The lid of a small robot's head carries the stop switch, which a referee presses from above. Take x across from the middle and y forward from the hip line. The front wall's inner face is at y = 29, with a screw hole at x = 0 and pockets for 4 mm tabs at x = ±30, all at the lid's edge. The side walls' inner faces are at x = ±44, each with a screw hole at y = 2. All three holes lie 3.5 mm below the lid's top. The switch snaps into a 15 mm hole in a 2 mm panel; its bezel is 18 mm across. Below, a row of servo plugs stands at y = −10.5, from |x| = 12.4 to 36.4, with tops 31 mm down, and fingers must reach it from the open rear. Twenty are needed a year.

The snap-in switch sets the panel at 2 mm. I print the lid in PETG, upside down, so that the blocks for its screws grow upward from the flat top.

There are three such blocks, one at the front and one on each side, 7 mm high with their panel. Each holds an M2 heat-set insert 3.5 mm below the top, so the lid can come off often. Two tabs take the shear at the front wall. The side walls have no pockets, so there the M2 screws take it: with the switch at y = 8, that is (29 − 8)/(29 − 2) = 78% of a press on it.

The lid is 88 by 44 mm, which would roof over the row of plugs. A notch in its rear edge, 80 mm wide and 11 deep, ends at y = −4 and lets fingers down to them. The switch goes at (−30, 8), on the robot's right: its bezel stays 3 mm ahead of the notch, and its body just clears the side block. A hand pressing there has the side wall close by to push against.

The part in build123d (millimetres):

```python
"""Head top. Upside down: x across, y forward."""

from math import asin, atan2, cos, hypot, sin
from build123d import *

SIDES = (-1, 1)
UPWARD = (Align.CENTER, Align.CENTER, Align.MIN)
PLATE = 2
RAIL = 5  # width of the corner rails that take the frame screws
RAIL_TOP = 7  # a rail's height, with its plate
RAIL_SCREW = 3.5  # frame screw from the railed plate's outer face, and from the rail's top
INSERT = 3
INSERT_HOLE = 5.5
TENON = 4
TENON_OUT = 1
LEAD_IN = 0.3
FACE = 29
HEAD_W = 88
HEAD_TOP_L = 44
HEAD_NOTCH = (80, 11, 8)  # in the top's rear edge, over the servos' plugs
HEAD_SCREW = 2  # forward, in each side
HEAD_TENON_X = 30
SWITCH_HOLE, SWITCH_AT = 15, (-30, 8)  # panel hole of a round rocker switch, on top of the head and out of the way of punches


def belt(*wheels):
    """An outline that runs anticlockwise round circles (x, y, r): r = 0 is a corner, r < 0 a hollow."""
    runs = []
    for (x0, y0, r0), (x1, y1, r1) in zip(wheels, wheels[1:] + wheels[:1]):
        way = atan2(y1 - y0, x1 - x0) - asin((r1 - r0) / hypot(x1 - x0, y1 - y0))
        out = Vector(sin(way), -cos(way))
        runs.append((Vector(x0, y0) + out * r0, Vector(x1, y1) + out * r1))
    edges = []
    for (start, end), (onward, _) in zip(runs, runs[1:] + runs[:1]):
        edges.append(Edge.make_line(start, end))
        if (onward - end).length > 1e-6:
            edges.append(Edge.make_tangent_arc(end, end - start, onward))
    return Face(Wire(edges))


def plate(outline, thickness=PLATE):
    extrude(outline, amount=thickness, dir=(0, 0, 1))


def window(outline):
    extrude(outline, amount=RAIL_TOP + 1, dir=(0, 0, 1), mode=Mode.SUBTRACT)


def rounded_box(x, y, width, height, r):
    dx, dy = width / 2 - r, height / 2 - r
    return belt((x + dx, y - dy, r), (x + dx, y + dy, r), (x - dx, y + dy, r), (x - dx, y - dy, r))


def holes(points, d):
    with Locations(*points):
        Cylinder(d / 2, 4 * RAIL_TOP, mode=Mode.SUBTRACT)


def rail(xs, ys, top=RAIL_TOP, bottom=0, mode=Mode.ADD):
    with Locations((sum(xs) / 2, sum(ys) / 2, bottom)):
        Box(abs(xs[1] - xs[0]), abs(ys[1] - ys[0]), top - bottom, align=UPWARD, mode=mode)


def tenons(points, way, top=PLATE, out=TENON_OUT):
    """Tabs that stand out of an edge, or out of a rail over a ledge, with a lead-in at both ends."""
    half = TENON / 2
    tab = belt((0, -half, 0), (out - LEAD_IN, -half, 0), (out, LEAD_IN - half, 0), (out, half - LEAD_IN, 0), (out - LEAD_IN, half, 0), (0, half, 0))
    for x, y in points:
        plate(Plane((x, y, 0), x_dir=way, z_dir=(0, 0, 1)) * tab, top)


def pilots(points, along, d=INSERT, depth=INSERT_HOLE):
    with Locations(*[Plane(p, z_dir=along) for p in points]):
        Cylinder(d / 2, depth, align=UPWARD, mode=Mode.SUBTRACT)


half = HEAD_W / 2
with BuildPart() as top:
    rail((-half, half), (FACE - HEAD_TOP_L, FACE), PLATE)
    window(rounded_box(0, FACE - HEAD_TOP_L, HEAD_NOTCH[0], 2 * HEAD_NOTCH[1], HEAD_NOTCH[2]))
    holes([SWITCH_AT], SWITCH_HOLE)
    rail((-5, 5), (FACE - RAIL, FACE))
    pilots([(0, FACE, RAIL_SCREW)], (0, -1, 0))
    for s in SIDES:
        rail((s * half, s * (half - RAIL)), (HEAD_SCREW - 5, HEAD_SCREW + 5))
        tenons([(s * HEAD_TENON_X, FACE)], (0, 1, 0))
        pilots([(s * half, HEAD_SCREW, RAIL_SCREW)], (-s, 0, 0))

result = top.part
```
